The courier steers a small cabin three-wheeler with this bar. Its middle sits on a steel plate 70 mm wide, on top of the steering neck. Grips, brake levers and switch housings are bought for a 22 mm bar, and take about 175 mm from each end. The hands should be a little under half a metre apart, with the grips turned back slightly. In a hard stop the driver braces with up to 500 N, possibly all on one grip. The bar must not rust, and the twist grip must turn freely. 200 a year.

The controls fix the outside at 22 mm, so only wall and steel are open. From the plate's edge to the middle of a grip is 200 mm, and 500 N there makes 100 N·m. A 2.5 mm wall gives a section modulus of about 670 mm³ and 149 MPa. In S355 that leaves a factor of 2.4 for the day the vehicle falls on its side.

The bar is 590 mm wide, which puts the grips' centres about 470 mm apart. Two bends of 55 mm radius, 60 mm each side of the middle, turn the ends back by 8.5°, or 35 mm at the tips. Outside the bends each arm is straight for over 230 mm, so every clamp sits on round, unbent tube. The ends are masked when the bar is coated, because powder would jam the twist grip. Left bare, those 175 mm or so at each end would rust under the controls and could make the twist grip stick. So the last 180 mm of each end are zinc-plated, 8 µm thick, before the bar is coated, and the powder laps the zinc by about 5 mm. The zinc adds only 0.016 mm to the diameter, so the controls still slide on and the grip still turns.

The model, in CadQuery:

```python
"""Handlebar. The last 180 mm of each end are zinc-plated, 8 µm thick, against rust.
Its ends are masked when it is coated, so that the collars slide on and the twist grip runs free."""

import math

import cadquery as cq

BAR_D = 22
BAR_WALL = 2.5
BAR = [(0, 60, 55), (-35, 295, 0)]  # left half of the handlebar: x, y, bend radius

(bend_x, bend_y, bend_r), (end_x, end_y, _) = BAR
angle = math.atan2(bend_x - end_x, end_y - bend_y)
setback = bend_r * math.tan(angle / 2)  # from the corner to each end of its bend
inner_y = bend_y - setback
outer_x = bend_x - setback * math.sin(angle)
outer_y = bend_y + setback * math.cos(angle)

path = (
    cq.Workplane("XY")
    .moveTo(end_x, -end_y)
    .lineTo(outer_x, -outer_y)
    .tangentArcPoint((bend_x, -inner_y), relative=False)
    .lineTo(bend_x, inner_y)
    .tangentArcPoint((outer_x, outer_y), relative=False)
    .lineTo(end_x, end_y)
)

start = (end_x, -end_y, 0)
heading = (bend_x - end_x, end_y - bend_y, 0)

result = (
    cq.Workplane(cq.Plane(origin=start, xDir=(0, 0, 1), normal=heading))
    .circle(BAR_D / 2)
    .circle(BAR_D / 2 - BAR_WALL)
    .sweep(path)
)
```
